Behind a delivery robot's goods bin is a narrow bay. One bracket there has to carry a circuit board, a modem and the foot of the actuator that moves the lid. 2,000 a year.

Datum: top of a metal floor frame, on the centreline; x forward from the board's middle, y to the left, in mm.
- Two M6 screws go down into the floor at x = −2, y = ±92.
- The circuit board is 72 × 110 with holes at 63 × 101, on 8 mm standoffs, flat and centred.
- The actuator's foot eye is 12 wide and centred at x = −18, y = 150, z = 204, on a 6 mm shoulder screw with M5 thread. It pushes and pulls with 250 N, nearly upright. The end of its stroke also stops the opening lid, and that end stop can pass on up to 1500 N of pull.
- The modem is 72 × 90 with two M4 threads 70 apart. It stands on the right-hand side, off the floor.
- Room: x from −45 to +75, y within ±170. A computer fills the middle above z = 80, within y = ±65.
- Dry, with vibration.

Everything hangs on a floor and two sides, with the middle kept free for the computer. That is a U, cut and bent from one 3.04 mm sheet of 5052-H32. At 2,000 a year it needs no press tool of its own, only a drilling jig.

The U is 82 mm long and 288 mm wide outside. The left leg is 215 mm high, and its outer face at y = 144 is exactly where the actuator's eye begins, so the shoulder screw stands straight out of it in a 5.1 mm hole. The right leg is only 146 mm high, enough for the modem.

The hard case is the actuator's pull. It bends the base about the M6 screw: 250 × 58 = 14,500 N mm. Across the screw hole the section is 75.4 × 3.04 mm, which gives about 125 MPa. The sheet yields near 195 MPa, so it holds, but thinner sheet would leave little in hand. When the actuator pushes, the floor frame supports the base.

The end stop is another matter. If someone pushes the open lid further back, the foot can be pulled with up to 1500 N. That would be about 750 MPa, and the base bends for good from about 390 N. A stiffer base alone wouldn't do: 1500 × 6 = 9,000 N mm could also bend the shoulder screw, with about 1,200 MPa in its M5 thread, where even 12.9 steel yields near 1,100. So the lid has to be stopped before the actuator's end stop, and its designer is asked for two things.

The first is a strap on the actuator's side, 12 mm wide and 246 mm between its screws. It runs from the metal rail under the tub's rim to the lid, with both screws 256 mm forward of the hinge, and is creased to fold forward between the lid's seal and its safety edge. It goes taut 2 mm of stroke before the end stop. The open lid's actuator pulls 51.5 mm from the hinge and the strap 224 mm, so the same push loads the strap with 1500 × 51.5 / 224 = about 345 N. Strap and fixings together may give 5 mm under that; the end stop is reached only after 2 × 224 / 51.5 = 8.7 mm.

The second is an end switch that halts the motor 3 mm before the end stop, so that it doesn't pull on the strap. The lid then opens about 3° less. The actuator's slip clutch then keeps the pull on the foot to 250 N, which is what this frame is drawn for. The lid has neither the strap nor this switch setting yet, and the frame isn't to be used without the strap.

Holes for the standoffs are drilled in a jig.

The model, in FreeCAD:

```python
"""Bay frame. Behind the goods bin: carries the circuit board, the modem and the lid actuator's foot.

Drawn in the whole robot's coordinates: the brief's datum lies at (-233, 0, 359.04), with the axes the same way round.
The foot is drawn for a pull of 250 N: a strap on the lid, still to be added, has to keep the actuator off its end stop.
"""

import FreeCAD as App
import Part
from FreeCAD import Vector

SHEET = 3.04
BEND_R = 1.25  # inner radius in thicknesses
STANDOFF_SHANK = {3: 4.2, 4: 7.1}
DECK_Z = 352
TUB_SCREWS = [(x, y) for x in (-235, 235) for y in (-92, 92)]  # M6, from above; the first two hold this part
BODY_BOARD = (72, 110)
BOARD_MARGIN = 4.5
RIM_Z, RIM_SLOPE = 759, 4.5
TUB_WALL = 4
ACTUATOR_FOOT = (-235, -215)
ACTUATOR_Y = 150
EYE_W = 12
BAY_FRAME_X = -233
BAY_FRAME_L = 82
BODY_BOARD_X = -233

RIM = App.Placement(Vector(0, 0, RIM_Z), App.Rotation(Vector(0, 1, 0), RIM_SLOPE))


def bent(path, inner, x, length):
    """A U of sheet between two paths (y, z), each bend with the same inner radius."""
    points = [Vector(x, y, z) for y, z in path + inner[::-1]]
    sheet = Part.Face(Part.makePolygon(points + points[:1])).extrude(Vector(length, 0, 0))
    for corners, radius in ((path[1:-1], (BEND_R + 1) * SHEET), (inner[1:-1], BEND_R * SHEET)):
        middles = [Vector(x + length / 2, y, z) for y, z in corners]
        edges = [e for e in sheet.Edges if any((e.CenterOfMass - m).Length < 0.01 for m in middles)]
        sheet = sheet.makeFillet(radius, edges)
    return sheet


def hole(at, along, d, depth):
    """The tool for a through hole, 1 mm longer than the hole at each end."""
    at, along = Vector(*at), Vector(*along)
    return Part.makeCylinder(d / 2, depth + 2, at - along, along)


def board_holes(size, at=(0, 0)):
    return [(at[0] + x * (size[0] / 2 - BOARD_MARGIN), at[1] + y * (size[1] / 2 - BOARD_MARGIN)) for x in (-1, 1) for y in (-1, 1)]


TUB_FRAME_Z = DECK_Z + TUB_WALL
ACTUATOR_PIVOT = RIM.multVec(Vector(ACTUATOR_FOOT[0], ACTUATOR_Y, ACTUATOR_FOOT[1]))
BAY_Z, BAY_Y, MODEM_Z = TUB_FRAME_Z + SHEET, ACTUATOR_Y - EYE_W / 2, 455
BAY_PATH = [(-BAY_Y, MODEM_Z + 50), (-BAY_Y, BAY_Z), (BAY_Y, BAY_Z), (BAY_Y, ACTUATOR_PIVOT.z + 11)]
BAY_INNER = [(-BAY_Y + SHEET, MODEM_Z + 50), (-BAY_Y + SHEET, BAY_Z + SHEET),
             (BAY_Y - SHEET, BAY_Z + SHEET), (BAY_Y - SHEET, ACTUATOR_PIVOT.z + 11)]
BAY_STANDOFFS = board_holes(BODY_BOARD, (BODY_BOARD_X, 0))
MODEM_SCREWS = [(BAY_FRAME_X, MODEM_Z + z) for z in (-35, 35)]
BAY_HOLES = [hole((ACTUATOR_PIVOT.x, BAY_Y, ACTUATOR_PIVOT.z), (0, -1, 0), 5.1, SHEET),
             *(hole((x, y, BAY_Z + SHEET), (0, 0, -1), d, SHEET) for points, d in ((BAY_STANDOFFS, STANDOFF_SHANK[3]), (TUB_SCREWS[:2], 6.6)) for x, y in points)]

frame = bent(BAY_PATH, BAY_INNER, BAY_FRAME_X - BAY_FRAME_L / 2, BAY_FRAME_L)
frame = frame.cut([hole((x, -BAY_Y, z), (0, 1, 0), 4.5, SHEET) for x, z in MODEM_SCREWS] + BAY_HOLES)

result = frame
Part.show(result)
```
